The first reduction gear of a servo takes the motor's speed and passes it to the next wheel. 20,000 are needed a year, at low cost. Heights are from the metal deck it runs on.

- Turns on a fixed, hardened 2 mm pin at up to 4,700 rpm, greased.
- Driven by a 12-tooth brass pinion, module 0.3, shift +0.4, at 9.45 mm, teeth up to 1.5 mm; ratio 4.25.
- Drives a 50-tooth wheel, module 0.3, shift -0.25, at 9.6 mm, teeth from 2.7 to 5.4 mm; ratio 3.57.
- Torque at stall: 22 mN m.
- A 16.2 mm wheel turns 10.4 mm from the pin, from 5.9 mm up; its 4.6 mm shaft comes down to the deck.
- Another gear on the same pin starts at 6.0 mm and needs support from below.

The ratios give 51 and 14 teeth. The small row carries 22 / 2.1 = 10 N over 2.7 mm, about 37 MPa at the root, which acetal stands for short stalls. Acetal also runs directly on the hard pin, so no bush is needed, and one mould forms both rows in line with each other. Their roots have a radius of 0.12 mm.

The large row is 1.2 mm thick and 15.7 mm across, and passes the neighbouring shaft by about 0.25 mm. The small teeth stop 0.5 mm short of the top. From there a 3.4 mm nose goes on, which clears the wheel above and supports the next gear.

Small teeth need true centres, so the bore is reamed to 2.05 mm, within a position zone of 0.06 mm from the nose, which one cavity forms with the teeth.

The model, in CadQuery:

```python
"""First gear. z = 0 is the underside of the hub, drawn 0.1 mm above the deck."""

import math
import cadquery as cq

STAGES = [(0.3, 12, 51, 0.4, 0.02), (0.3, 14, 50, 0.25, 0.02), (0.4, 15, 33, 0.35, 0.01), (0.4, 13, 39, 0.3, 0.01)]
PRESSURE_ANGLE, MOULDED_BACKLASH = 20, 0.04
MOULDED_ROOT_R = 0.12  # at the roots of the acetal teeth; cut teeth take theirs from the hob
MIDDLE_PIN = (2, 15.8)
ACETAL_PLAY = 0.05
FIRST_BORE_D = MIDDLE_PIN[0] + ACETAL_PLAY
EDGE = 0.15
FIRST_HUB_D, FIRST_HUB_H, FIRST_WHEEL_H, FIRST_PINION_H, FIRST_NOSE_D, FIRST_H = 4, 0.25, 1.2, 5.05, 3.4, 5.8


def polar(radius, angle):
    return radius * math.cos(math.radians(angle)), radius * math.sin(math.radians(angle))


def level(z):
    return cq.Workplane("XY", origin=(0, 0, z))


def pinion(stage):
    module, teeth, _, shift, backlash = STAGES[stage]
    return module, teeth, shift, backlash


def wheel(stage):
    module, _, teeth, shift, backlash = STAGES[stage]
    return module, teeth, -shift, backlash


def tip_d(module, teeth, shift):
    return module * (teeth + 2 + 2 * shift)


def involute(plane, module, teeth, shift, backlash, root_blend):
    """A spur gear's outline, with a tooth on +x."""
    pressure, pitch_r = math.radians(PRESSURE_ANGLE), module * teeth / 2
    base_r, tip_r = pitch_r * math.cos(pressure), tip_d(module, teeth, shift) / 2
    root_r = tip_r - 2.25 * module
    blend_top_r, blend_angle = math.sqrt(root_r * (root_r + 2 * root_blend)), math.degrees(math.asin(root_blend / (root_r + root_blend)))
    foot_r = max(base_r, blend_top_r)
    thickness = module * (math.pi / 2 + 2 * shift * math.tan(pressure)) - backlash

    def half(r):
        roll = math.acos(min(base_r / r, 1))
        return math.degrees(thickness / (2 * pitch_r) + math.tan(pressure) - pressure - math.tan(roll) + roll)

    step, mid_r = 360 / teeth, foot_r + 0.4 * (tip_r - foot_r)
    half_foot, half_mid, half_tip = half(foot_r), half(mid_r), half(tip_r)
    half_root = half_foot + blend_angle
    outline = plane.moveTo(*polar(root_r, -half_root))
    for at in (k * step for k in range(teeth)):
        # Up one flank
        outline = outline.radiusArc(polar(blend_top_r, at - half_foot), root_blend)
        if foot_r > blend_top_r:
            outline = outline.lineTo(*polar(foot_r, at - half_foot))
        outline = (
            outline.threePointArc(polar(mid_r, at - half_mid), polar(tip_r, at - half_tip))
            .threePointArc(polar(tip_r, at), polar(tip_r, at + half_tip))
            # Down the other
            .threePointArc(polar(mid_r, at + half_mid), polar(foot_r, at + half_foot))
        )
        if foot_r > blend_top_r:
            outline = outline.lineTo(*polar(blend_top_r, at + half_foot))
        outline = outline.radiusArc(polar(root_r, at + half_root), root_blend).threePointArc(
            polar(root_r, at + step / 2), polar(root_r, at + step - half_root)
        )
    return outline.close()


gear = cq.Workplane("XY").circle(FIRST_HUB_D / 2).extrude(FIRST_HUB_H)
for teeth, height in ((wheel(0), FIRST_WHEEL_H), (pinion(1), FIRST_PINION_H)):
    gear = gear.union(involute(level(FIRST_HUB_H), *teeth[:-1], MOULDED_BACKLASH, MOULDED_ROOT_R).extrude(height))

# The nose carries the other gear on the pin, and keeps the teeth clear of the 16.2 mm wheel
gear = gear.union(cq.Workplane("XY").circle(FIRST_NOSE_D / 2).extrude(FIRST_H))
gear = gear.cut(cq.Workplane("XY").circle(FIRST_BORE_D / 2).extrude(FIRST_H))
gear = gear.faces("<Z").edges(cq.selectors.RadiusNthSelector(0)).chamfer(EDGE)

result = gear
```
